People walking up to the cutting cell have to see the laser and moving-robot warnings before they reach it. Design the blank that carries the print. It goes on the front of one portal column, a flat painted steel face 320 mm wide, and should sit between 1.8 and 2.4 m above the floor, out of reach of sheet trolleys. The artwork needs a clear field of 270 × 380 mm.

There is no load but its own weight. The hall has fume and some damp, and cleaners wipe the sign down. The column may not be drilled. Fifty a year.

A 300 × 420 mm blank gives the artwork a margin of 15 to 20 mm and leaves 10 mm of column showing on either side, so no edge stands out to catch a sleeve.

It is 1 mm 5052 aluminium, painted white. The sheet doesn't rust where a wipe wears the paint, and at 30 × 42 × 0.1 cm³ × 2.7 g/cm³ it weighs 0.34 kg. That is light enough for foam tape, which spares the column any holes, so the blank has none either.

Laser cutting needs no tool for 50 pieces. The corners are rounded to 4 mm and all edges broken by 0.3 mm, since people handle the sign bare-handed when they put it up.

CAD program (CadQuery, mm):

```python
"""Warning sign."""

import cadquery as cq

EDGE_BREAK = 0.3  # cut edges that lie open to the hand are dressed to this chamfer at the bench, before welding and painting
SIGN = (300, 420)
SIGN_T = 1


def plate(w, h, t, r):
    return (
        cq.Workplane("XY")
        .box(w, h, t, centered=(True, True, False))
        .edges("|Z")
        .fillet(r)
    )


def break_edges(piece):
    """Chamfers the outline at both ends of an extrusion."""
    return piece.faces("<Z or >Z").edges().chamfer(EDGE_BREAK)


result = break_edges(plate(*SIGN, SIGN_T, r=4))
```
